On top of a servo motor, this housing carries the power receptacle and protects its leads. Measure from the receptacle's axis: x across, y towards the shaft end, heights from the seat.

- The seat is 86 mm wide and runs from y −2.5 to −32.5 mm. Its M5 threads are at x ±37 mm, y −8.5 and −27.5 mm. In front of it the motor's top lies 0.5 mm lower.
- Three leads rise through a bush, 23 × 15 mm over its rim, centred at x −5, y −15.5 mm. An earth terminal beside it, 11 mm high, reaches x 16 mm.
- A gasket round both, 42 × 26 × 1 mm and centred at x 0, y −15.5 mm, is to be squeezed to 0.8 mm.
- The receptacle has a 57 mm square flange, M4 screws 44.5 mm apart, a back 44 mm across and solder cups 12 mm deep.
- Four leads of 3.5 mm need slack to lift the receptacle for soldering.
- Sealed to IP67; 3,000 a year.

The receptacle is almost twice as long as the seat, so the box stands on two side feet at its rear and reaches forward over the motor. It is die-cast in A380. The metal enters where the 34 × 17 mm hatch is milled out later, so the sprue leaves no scar.

The box is 59.5 mm square at its foot and 35.5 mm high. With the floor's top at 4 mm and 12 mm taken by the cups, about 20 mm of height is left for the loops of lead. The room inside is 51 mm across, with a post in each corner for the M4 threads. Cores from below hollow these posts, and stop about 3 mm short of the blind holes.

The underside is milled 0.8 mm back between the feet. The feet therefore seat first, metal on metal, and the gasket is squeezed to exactly that height however hard the M5 screws are tightened.

CAD program (CadQuery, mm):

```python
"""Power box."""

import math
import cadquery as cq

STOCK = 0.6
CORE_DRAFT = 2
TAP_DRILL = {2.5: 2.05, 3: 2.5, 4: 3.3, 5: 4.2, 8: 6.8}
CLEAR = {2.5: 2.9, 3: 3.4, 4: 4.5, 5: 5.5, 8: 9}
DRILL_POINT = 140
BOX_Z, BOX_SIDE, BOX_H, BOX_FLOOR, BOX_ROOM = 147.5, 59.5, 35.5, 4, 51
FOOT_X, FOOT_W, FOOT_H = 37, 84, 7.5
FOOT_SCREW_Z = (156, 175)
FOOT_Y, FOOT_L = BOX_Z - sum(FOOT_SCREW_Z) / 2 + 1, 30
HATCH_Y, HATCH_SIZE, HATCH_R = -15.5, (34, 17), 3.5
BOX_CORE_D, BOX_CORE_AT, BOX_CORE_DEEP = 6, 47.5, 22
GASKET_GAP = 0.8
GASKET_FACE_W = 60
SHELL_HOLES = 44.5


def square(side):
    return [(x * side / 2, y * side / 2) for x, y in ((1, 1), (-1, 1), (-1, -1), (1, -1))]


def pad(size, radius, at, height, taper=0):
    """A block with rounded corners, up from a point."""
    outline = cq.Sketch().rect(*size).vertices().fillet(radius).reset()
    return cq.Workplane("XY", origin=at).placeSketch(outline).extrude(height, taper=taper)


def point_length(d):
    return d / 2 / math.tan(math.radians(DRILL_POINT / 2))


def tapped(size, hole_deep, tap_deep):
    """A blind tapped hole, down from z = 0."""
    r = TAP_DRILL[size] / 2
    return (
        cq.Workplane("XZ")
        .polyline([(0, 0), (size / 2, 0), (size / 2, -tap_deep), (r, -tap_deep), (r, -hole_deep), (0, -hole_deep - point_length(2 * r))])
        .close()
        .revolve(360, (0, 0), (0, 1))
    )


BOX_HOLES = [(side * FOOT_X, BOX_Z - z) for side in (1, -1) for z in FOOT_SCREW_Z]
SHELL_HOLE_DEEP, SHELL_TAP_DEEP = 10.5, 8.2


def box_casting():
    a, b = BOX_ROOM / 2, SHELL_HOLES / 2 - 4.2
    outer = ">X or <X or >Y or <Y"
    room = (
        cq.Sketch()
        .rect(2 * a, 2 * b)
        .rect(2 * b, 2 * a)
        .clean()
        .vertices(f"not ({outer})")
        .fillet(4)
        .reset()
        .vertices(outer)
        .fillet(2.5)
        .reset()
    )
    casting = pad((BOX_SIDE, BOX_SIDE), 1.8, (0, 0, -STOCK), BOX_H + 2 * STOCK, taper=1.3)
    for side in (1, -1):
        casting = casting.union(pad((16, FOOT_L), 2, (side * (FOOT_W / 2 - 8), FOOT_Y, -STOCK), FOOT_H + STOCK, taper=CORE_DRAFT))
        casting = casting.union(pad((14, 8), 1, (side * (FOOT_W / 2 - 7.4), FOOT_Y - 1, FOOT_H), 1.5, taper=10))
    casting = casting.cut(
        cq.Workplane("YX", origin=(0, 0, BOX_H + STOCK))
        .placeSketch(room)
        .extrude(BOX_H + STOCK - BOX_FLOOR, taper=1.5)
    )
    casting = casting.edges(
        cq.selectors.BoxSelector((-a, -a, BOX_FLOOR - 0.01), (a, a, BOX_FLOOR + 0.01))
    ).fillet(1)
    # cores in the corner posts
    return casting.cut(
        cq.Workplane("XY", origin=(0, 0, -STOCK))
        .pushPoints(square(BOX_CORE_AT))
        .circle(BOX_CORE_D / 2)
        .extrude(BOX_CORE_DEEP, taper=CORE_DRAFT)
    )


box = box_casting().intersect(
    cq.Workplane("XY").box(2 * FOOT_W, 2 * FOOT_W, BOX_H, centered=(True, True, False))
)
# the feet seat first and limit the gasket's squeeze
box = box.cut(cq.Workplane("XY").box(GASKET_FACE_W, 2 * BOX_SIDE, GASKET_GAP, centered=(True, True, False)))
box = box.cut(pad(HATCH_SIZE, HATCH_R, (0, HATCH_Y, 0), BOX_FLOOR + 1))
box = box.cut(cq.Workplane("XY").pushPoints(BOX_HOLES).circle(CLEAR[5] / 2).extrude(BOX_H))
shell_hole = tapped(4, SHELL_HOLE_DEEP, SHELL_TAP_DEEP)
for x, y in square(SHELL_HOLES):
    box = box.cut(shell_hole.translate((x, y, BOX_H)))

result = box
```
